A welding robot stands on a hollow six-sided stand. This part is one of the six equal upright sides.

- It fills the height between a floor plate and a top plate, 173.5 mm apart.
- Its outer face lies 229 mm from the stand's vertical centre line. The next side on each hand is turned by 60°.
- A 10 mm thick rib meets the middle of the outer face, from 10 to 104 mm above the floor plate.
- The robot weighs 173 kg and can tip the stand with 1,500 N m in any direction.
- The corners are welded from outside. A 300 mm opening in the floor plate lets the torch in for welds inside.
- 1,800 are needed a year.

The load is small for a plate. Across 458 mm, 1,500 N m puts 3.3 kN on one side, and 3,300 / (253 × 10) = 1.3 MPa. The 10 mm thickness is there for stout welds and a stiff stand, not for strength.

Mild steel S235 welds readily, and a plain rectangle comes straight off the laser with no bending or machining.

The width settles the corners. With the outer face at 229 mm, the inner face lies at 219, and 2 × 219 × tan 30° = 252.9 mm makes neighbouring plates touch along their inner edges only. Their square-cut edges then leave an open 60° groove on the outside, which takes the weld without any bevelling. The height is the full 173.5 mm, so the plate also sets the distance between floor and top plates.

CAD program (build123d, mm):

```python
"""Pedestal wall, drawn lying on its inner face: y runs up from the floor plate, z outward from the stand."""

import math
from build123d import *

PEDESTAL_H = 200
PLATE_T = 10
PAD_T = 5
WALL_APOTHEM = 229
WALL_W = 2 * (WALL_APOTHEM - PLATE_T) * math.tan(math.radians(30))  # the six plates meet at their inner edges, and are welded in the open corners
TOP_T = 12
TOP_GROUND = TOP_T - 0.5  # the top plate is ground flat after welding and left bare under the robot's feet, so that they also earth the stand
WALL_H = PEDESTAL_H - PAD_T - PLATE_T - TOP_GROUND


def rectangle(plane, width, height, radius=0.0, at=(0, 0)):
    with BuildSketch(plane) as sketch:
        with Locations(at):
            RectangleRounded(width, height, radius) if radius else Rectangle(width, height)
    return sketch.sketch


with BuildPart() as part:
    extrude(rectangle(Plane.XY, WALL_W, WALL_H, at=(0, WALL_H / 2)), PLATE_T)

result = part.part
```
